The tilting head of a ball launcher hangs between two arms on a turret plate. This is the left one, which also limits the tilt.

Datum: plate top, turret axis, and the head's middle plane.
- Head pivot: 80 mm up, 80 mm ahead. Its 24 mm trunnion passes outward through the arm. The head's side ends 36.3 mm from the middle plane, and a dial begins at 51 mm.
- A lug on the trunnion, 4.2 mm thick without draft and 18.2 mm in radius, ends 49.5 mm from the middle plane and points straight up when the head is level. Stop it at 10° nose down and 40° nose up.
- Plate screws: two 2.9 mm, 32 mm from the middle plane, 19.5 mm ahead and 20.5 mm behind the axis. A cover starts 32 mm behind, and a round flange 62 mm across and 12 mm high stands on the plate about the axis.
- A trim's two 2.9 mm pegs enter from outside: 27 ahead, 42 up; 2 ahead, 14 up.
- Load: 40 N downward at the pivot and 3.6 N m nose down.
- 3,000 a year.

The rear tab governs, then the stops. 3.6 N m puts about 240 N on the lug at 15 mm radius. I mould the arm in PA6-GF30, which is stiff enough to hold the pivot steady on a slim leg.

The leg is 9 mm deep with 2.5 mm walls, open toward the head and crossed by two ribs. Outside it shows a closed face. Round the pivot it thickens to a 44 mm boss 14 mm deep, which gives the stops their length and ends 0.5 mm short of the dial. The bore is 24.25 mm at the inner face and opens outward with the draft to 24.5 mm, so the trunnion rests near the inner face.

The stop is a fan-shaped window above the bore. Its two flanks meet the lug at 10° and 40°. The lug reaches 13 mm in, but the flanks have draft and it has none, so it touches first at the inner face and stands 0.14 mm clear at its end. If only 2 mm of that length bears, over 6 mm of height, the pressure is 20 MPa, which PA6-GF30 stands.

Two tabs 3.4 mm thick reach inward over the plate's screws. Their holes run across the mould's pull and are drilled in a jig, which saves a side core.

About the foot's front edge, 24 mm ahead of the axis, the load tips the arm with 40 N × 56 mm + 3.6 N m = 5.8 N m. The rear screw, 44.5 mm behind that edge, holds this with 130 N. It sits 4.5 mm in from the arm's face. The leg's rear edge slopes forward, so only 5.7 mm of the tab's 8.8 mm width joins the leg at the full 3.4 mm thickness. On that width alone the tab bends at about 54 MPa, half of what moist PA6-GF30 stands.

CAD program (CadQuery, mm):

```python
"""Left arm, as seen from the front.

Origin: plate top, turret axis, and the arm's inner face, 36.5 mm from the head's middle plane.
In the result X points ahead, Y up and Z outward; until the mirror at the end, X points to the rear.
"""

import math
import cadquery as cq

WALL = 2.5  # the leg's sides and outer face
DRAFT = 0.6  # on all walls along the pull
PIVOT_Y, PIVOT_Z, ELEVATION = -80, 80, (-10, 40)
ARM_X, ARM_T, ARM_BOSS, ARM_BOSS_D, ARM_FOOT = 36.5, 9, 14, 44, (-24, 25)
ARM_SCREWS, ARM_TAB = [(32, -19.5), (32, 20.5)], 3.4
TRIM_PEGS = [(-27, 42), (-2, 14)]
TRUNNION_D = 24
LUG_T = 4.2
PIVOT = (PIVOT_Y, PIVOT_Z)


def polar(r, angle, x=0, y=0):
    return x + r * math.cos(math.radians(angle)), y + r * math.sin(math.radians(angle))


def slab(x0, x1, y0, y1, z0, z1):
    """A block drawn at z0 that narrows toward z1."""
    return (
        cq.Workplane(origin=(0, 0, z0))
        .moveTo((x0 + x1) / 2, (y0 + y1) / 2)
        .rect(x1 - x0, y1 - y0)
        .extrude(z1 - z0, taper=DRAFT)
    )


def boss(d, z0, z1, taper=DRAFT):
    """A round boss on the pivot, of diameter d at z0, that narrows toward z1."""
    height = abs(z1 - z0)
    cone = cq.Solid.makeCone(
        d / 2,
        d / 2 - height * math.tan(math.radians(taper)),
        height,
        cq.Vector(PIVOT_Y, PIVOT_Z, z0),
        cq.Vector(0, 0, z1 - z0),
    )
    return cq.Workplane(obj=cone)


def leg_outline():
    return (
        cq.Workplane("XY")
        .polyline([
            (ARM_FOOT[0], 0),
            (ARM_FOOT[1], 0),
            polar(ARM_BOSS_D / 2 - 1, 45, *PIVOT),
            polar(10, 200, *PIVOT),
        ])
        .close()
    )


def leg_room():
    depth = ARM_T - WALL
    return (
        leg_outline()
        .offset2D(-WALL, "intersection")
        .extrude(depth, taper=DRAFT)
        .intersect(slab(-150, 50, ARM_TAB, 150, 0, depth))
        .cut(boss(ARM_BOSS_D - 0.4, 0, depth, taper=-DRAFT))
    )


def yoke_arm(drilled):
    arm = leg_outline().extrude(ARM_T, taper=DRAFT).faces(">Z").edges().fillet(1.5)
    arm = arm.union(boss(ARM_BOSS_D, 0, ARM_BOSS)).cut(leg_room())

    # ribs across the leg, ending inside its walls
    within = leg_outline().offset2D(-1.5, "intersection").extrude(ARM_T)
    for x, y in ((-14, 23.5), (-38, 46)):
        rib = (
            cq.Workplane(origin=(x, y, ARM_T - 2))
            .transformed(rotate=(0, 0, 38))
            .rect(60, 1.7)
            .extrude(3 - ARM_T, taper=DRAFT)
        )
        arm = arm.union(rib.intersect(within))

    arm = arm.cut(boss(ARM_BOSS_D - 4.8, ARM_BOSS, 2))
    arm = arm.union(boss(TRUNNION_D + 4.8, 1, ARM_BOSS))

    for x, y in ARM_SCREWS:
        arm = arm.union(slab(y - 4.4, y + 4.4, 0, ARM_TAB, 0, -9))
        if drilled:
            arm = arm.cut(
                cq.Workplane("XZ", origin=(y, -1, x - ARM_X)).circle(3.2 / 2).extrude(-(ARM_TAB + 2))
            )

    pegs = cq.Workplane(origin=(0, 0, ARM_T)).pushPoints(TRIM_PEGS).circle(3 / 2).extrude(-WALL)
    return arm.cut(pegs)


def stop_window(half, reach, z0, z1):
    """Between the two elevation stops, narrowing from z0 toward z1."""
    first, last = (90 - angle for angle in ELEVATION)
    near = [polar(half, first + 90, *PIVOT), polar(half, last - 90, *PIVOT)]
    return (
        cq.Workplane(origin=(0, 0, z0))
        .polyline([*near, polar(2 * reach, last, *near[1]), polar(2 * reach, first, *near[0])])
        .close()
        .extrude(z1 - z0, taper=DRAFT)
        .intersect(boss(2 * reach, z0, z1))
    )


drilled = True
spread = ARM_BOSS * math.tan(math.radians(DRAFT))  # draft over the height of the boss

result = (
    yoke_arm(drilled)
    .union(stop_window(LUG_T / 2 + 2.4, 20.6, 0, ARM_BOSS))
    .cut(stop_window(LUG_T / 2 + spread, 18.8 + spread, ARM_BOSS, 0))
    .cut(boss(TRUNNION_D + 0.25, 0, ARM_BOSS, taper=-DRAFT))
    .mirror("YZ")
)
```
